Each of the two clamping levers on a hose coupling turns on one of these, so 100,000 are needed a year. Measured from the outer face of the front ear, the pin passes through an ear 8.75 mm thick, a slot 12.5 mm wide that holds the 11 mm lever with its 6.5 mm hole, and a second ear that ends at 30 mm; both ears are aluminium, reamed to 6.4 mm, and nothing may stand proud of them. The lever loads it with 4.8 kN at mid length, it works outdoors in the wet, and it is pressed in from the front at a bench and must never creep out.

With supports at the slot's faces, 4.8 kN spread over the lever's 11 mm bends the pin to about 320 MPa, on top of 74 MPa of shear. Soft steel would be at its limit, so I use bolt steel 23MnB4, hardened and tempered, and zinc plated against rust.

The pin is cold headed from wire and is 30 mm long, flush with both ears. The shank is 6.43 mm: tight by 0.03 mm in the ears and free by 0.07 mm in the lever.

A rivet head or a circlip would stand proud, so the last 8 mm is knurled to 6.7 mm and bites into the front ear. The knurl ends 0.75 mm short of the slot and cannot touch the lever. The smooth end has a 1 mm lead to start it in the hole.

CAD program (OpenSCAD, mm):

```openscad
// Pivot pin.

$fn = 96;

pivot_hole = 6.4;
ears_w = 30;
pin_d = pivot_hole + 0.03;
knurl_d = 6.7;
knurl_l = 8;
pin_chamfer = 0.4;
pin_lead = 1;

// Half section, from the smooth end to the knurled one.
module pin_outline() {
    shank = pin_d / 2;
    head = knurl_d / 2;
    c = pin_chamfer;
    polygon([
        [0, 0], [shank - c, 0], [shank, pin_lead], [shank, ears_w - knurl_l - 0.3], [head, ears_w - knurl_l],
        [head, ears_w - c], [head - c, ears_w], [0, ears_w]
    ]);
}

rotate_extrude() pin_outline();
```
